On the back of a gait trainer's lifting carriage the therapist needs an emergency stop, and the controller needs a distance sensor. This part carries both and ties the carriage's two side plates together.

The side plates are 12.7 mm thick with 121.2 mm between them. Their rear edges are flush and run straight from 6 to 111 mm below the top. Measured from the top edge and the centre line, each has M4 threads 20 and 90 mm down, 66.95 mm out.

The stop box is 68 mm square and stands on the outside. Two M4 screws from its front hold it, at 20 mm sideways and 27 mm up or down from its middle, on the diagonal that runs from lower left to upper right as the therapist faces it. Its cable comes from below. The sensor, 20 mm square, sits inside on one M4 screw, 93 mm down on the centre line. Springs move close behind it. Expect hard slaps on the button. 5 a year.

Both devices screw on from their own side, and moving springs leave no good place for nuts behind the plate. So the plate itself must hold the threads. I take 4.76 mm 5052 sheet, which gives an M4 screw almost seven turns.

The outline is 146.6 × 110 mm: flush with the outer faces of both side plates, and ending just above the point where their edges turn away. Four 4.5 mm clearance holes meet the M4 threads, so the plate braces the side plates at its corners.

The stop box sits high, its top 5 mm below the plate's edge. That leaves 37 mm under it for the incoming cable and for the sensor's screw.

Laser cutting gives outline and holes without tooling. Three holes are then tapped, and tumbling takes the sharp edges off, since hands come here in a hurry.

The model, in CadQuery:

```python
"""Station plate. The origin is the middle of its inner face, 55 mm below the top edge; y points up, z outward to the stop box."""

import cadquery as cq

CLEAR = {3: 3.4, 4: 4.5, 5: 5.5, 6: 6.6, 8: 9, 10: 11}
COLUMN_W = 76.2
GUIDE_SEAT_DEPTH = 1.5
GUIDE_X = COLUMN_W / 2 - GUIDE_SEAT_DEPTH
BLOCK_H = 24
CHEEK_T, CHEEK_X = 12.7, GUIDE_X + BLOCK_H
STATION_PLATE_T, STATION_PLATE_H, STATION_PLATE_SCREWS = 4.76, 110, 70
STATION_AT, STATION_BOLTS, FLOAT_SENSOR_AT = 16, ((-20, -27), (20, 27)), -38  # heights of the stop box and the distance sensor from the plate's middle; the box's screws count from the box's own middle


def cheek_plate(height, screws, t):
    """A plate across the edges of both cheeks, the carriage's side plates."""
    return (
        cq.Workplane("XY")
        .box(2 * (CHEEK_X + CHEEK_T), height, t, centered=(True, True, False))
        .edges("|Z")
        .fillet(3)
        .faces(">Z")
        .workplane(origin=(0, 0, 0))
        .rarray(2 * CHEEK_X + CHEEK_T, screws, 2, 2)
        .hole(CLEAR[4])
    )


plate = (
    cheek_plate(STATION_PLATE_H, STATION_PLATE_SCREWS, STATION_PLATE_T)
    .faces(">Z")
    .workplane(origin=(0, 0, 0))
    .pushPoints([(x, STATION_AT + y) for x, y in STATION_BOLTS] + [(0, FLOAT_SENSOR_AT)])
    .hole(4)
)

result = plate
```
